- Covers an end of a wound stator stack, guides the wire and holds the end turns. Both ends use the same part: 24,000 a year.
- Datum: the stack's end face and axis.
- Stack: bore 50 mm, twelve parallel teeth 7.5 mm wide at 15° and every 30° on, slot bottoms 40.5 mm along each tooth and 41.9 mm out at mid-slot. Peg holes of 2.1 mm at 43 mm radius, at 195° and 345°.
- Slot linings stand 2.15 mm out of the stack.
- Coils: 0.85 mm wire, from 27.3 to 40.1 mm along each tooth, 1.9 mm thick at the inner end and 4.9 mm at the outer.
- At the rear, two 1 mm square pins a tooth (1.3 mm over their trimmed corners) stand 42.85 mm along it, 2.8 mm either side of its middle. A circuit board lies 7.3 mm over the stack.
- At the front, only 4.5 mm over the stack is free beyond 42.5 mm radius. The frame's bore is 91 mm.
- Winding at about 113 °C, 200 V.

The part is thin, live on one side and warm, so it is moulded in flame-retardant, glass-filled PBT.

A 2.2 mm plate follows the teeth and encloses the ends of the slot linings. Its edges over each tooth are rounded to 1 mm, so the wire doesn't bend over a sharp corner.

Two 1.2 mm fences hold each coil. The coil reaches 2.2 + 1.9 = 4.1 mm over the stack at its inner end and 7.1 mm at its outer end, so the fences are 4.2 and 7.3 mm high. The outer ones also carry the circuit board. Slots of 1.1 mm let the wire out to its pins.

The pin blocks stop at 4.2 mm, which lets the same part fit at the front. Round seats of 1.22 mm grip the pins by their corners only. The plate is 90 mm across, clear of the frame, and two pegs place it.

The model, in FreeCAD:

```python
"""Insulator. z = 0 lies on the end of the stack."""

import math
import FreeCAD as App
import Part
from FreeCAD import Vector

TEETH = 12
TOOTH_STEP = 360 / TEETH
AIR_BORE = 50
TOOTH_WIDE, TOOTH_NECK, YOKE_AT, TIP_AT, MOUTH = 7.5, 27, 40.5, 25.9, 2.8
PEG_ANGLES = (195, 345)
PEG_AT = 43
PEG = (2, 2.5)
END_PLATE, END_PLATE_D, END_PLATE_BORE, SHOULDER_R = 2.2, 90, 51.2, 1
END_LOW, END_HIGH = 4.2, 7.3  # over the stack: inner fences and terminal blocks; outer fences
FENCE_T, FENCE_FOOT, INNER_FENCE_WIDE, OUTER_FENCE_WIDE, WIRE_SLOT = 1.2, 0.1, 9.8, 10.4, 1.1
COIL_FROM = 27.3
COIL_TO = 40.1
TERMINAL_AT = (42.85, 2.8)
TERMINAL_SEAT = 1.22
TERMINAL_DEEP = 3
TERMINAL_BLOCK = (3.6, 8.8)
DRAFT = 1
ORIGIN, X_AXIS, Z_AXIS = Vector(0, 0, 0), Vector(1, 0, 0), Vector(0, 0, 1)


def polar(radius, degrees):
    return radius * math.cos(math.radians(degrees)), radius * math.sin(math.radians(degrees))


def turned(point, degrees):
    cos, sin = polar(1, degrees)
    return point[0] * cos - point[1] * sin, point[0] * sin + point[1] * cos


def both_sides(half):
    """An outline that is symmetric about x, counterclockwise, from its upper half listed along +x."""
    return [(x, -y) for x, y in half if y] + half[::-1]


TOOTH_ANGLES = [TOOTH_STEP * (k + 0.5) for k in range(TEETH)]
STACK_PEGS = [polar(PEG_AT, a) for a in PEG_ANGLES]
TOOTH_TERMINALS = [(TERMINAL_AT[0], side * TERMINAL_AT[1]) for side in (1, -1)]
TERMINALS = [turned(place, a) for a in TOOTH_ANGLES for place in TOOTH_TERMINALS]


def slot_outline():
    """Half of the slot that lies about +x: mouth, tip, neck, root of the tooth, middle of the yoke."""
    beside = lambda along: turned((along, -TOOTH_WIDE / 2), TOOTH_STEP / 2)
    return [(AIR_BORE / 2 - 1, MOUTH / 2), (TIP_AT, MOUTH / 2), beside(TOOTH_NECK), beside(YOKE_AT), (YOKE_AT / polar(1, TOOTH_STEP / 2)[0], 0)]


def prism(points, height):
    """An upright prism on z = 0."""
    corners = [Vector(x, y, 0) for x, y in points]
    return Part.Face(Part.makePolygon(corners + corners[:1])).extrude(Vector(0, 0, height))


def drafted_block(along, size, high):
    """A block on the end plate, from x = along outwards, with draft on its four sides."""
    length, width = size
    height = high - END_PLATE
    inset = height * math.tan(math.radians(DRAFT / 2))
    block = Part.makeWedge(along, 0, -width / 2, -width / 2 + inset, along + inset,
                           along + length, height, width / 2, width / 2 - inset, along + length - inset)
    block.rotate(ORIGIN, X_AXIS, 90)
    block.translate(Vector(0, 0, END_PLATE))
    return block


def on_teeth(shape):
    return [shape.rotated(ORIGIN, Z_AXIS, a) for a in TOOTH_ANGLES]


bore_corner = END_PLATE_BORE / 2 / polar(1, TOOTH_STEP / 2)[0]
bore = prism([polar(bore_corner, TOOTH_STEP * k) for k in range(TEETH)], END_PLATE)
slot = prism(both_sides(slot_outline()), END_PLATE)
slots = [slot.rotated(ORIGIN, Z_AXIS, TOOTH_STEP * k) for k in range(TEETH)]
insulator = Part.makeCylinder(END_PLATE_D / 2, END_PLATE).cut(bore).cut(slots)

pegs = [Part.makeCone(PEG[0] / 2 - 0.1, PEG[0] / 2, PEG[1], Vector(x, y, -PEG[1])) for x, y in STACK_PEGS]

# on each tooth: round shoulders for the wire, two fences that hold the end turns in, and a block for two terminal pins
shoulder_from = COIL_FROM + FENCE_FOOT
shoulder_long = COIL_TO - COIL_FROM - 2 * FENCE_FOOT
rounded = Part.makeBox(shoulder_long, TOOTH_WIDE, 2 * END_PLATE, Vector(shoulder_from, -TOOTH_WIDE / 2, -END_PLATE))
rounded = rounded.makeFillet(SHOULDER_R, [e for e in rounded.Edges if e.BoundBox.XLength > 1])
shoulders = Part.makeBox(shoulder_long, TOOTH_WIDE + SHOULDER_R, 2 * SHOULDER_R,
                         Vector(shoulder_from, -(TOOTH_WIDE + SHOULDER_R) / 2, END_PLATE - SHOULDER_R)).cut(rounded)

inner_fence = drafted_block(COIL_FROM - FENCE_T, (FENCE_T, INNER_FENCE_WIDE), END_LOW)
outer_fence = drafted_block(COIL_TO, (FENCE_T, OUTER_FENCE_WIDE), END_HIGH)
for x, y in TOOTH_TERMINALS:
    outer_fence = outer_fence.cut(Part.makeBox(2 * TERMINAL_BLOCK[0], WIRE_SLOT, END_HIGH,
                                               Vector(x - TERMINAL_BLOCK[0], y - WIRE_SLOT / 2, END_LOW)))
terminal_block = drafted_block(COIL_TO + FENCE_T - 0.2, TERMINAL_BLOCK, END_LOW)
outer_fence = outer_fence.fuse(terminal_block).removeSplitter()

insulator = insulator.cut(on_teeth(shoulders))
insulator = insulator.fuse(pegs + on_teeth(inner_fence) + on_teeth(outer_fence)).removeSplitter()

seats = [Part.makeCylinder(TERMINAL_SEAT / 2, TERMINAL_DEEP, Vector(x, y, END_LOW - TERMINAL_DEEP)) for x, y in TERMINALS]
result = insulator.cut(seats).removeSplitter()
Part.show(result)
```
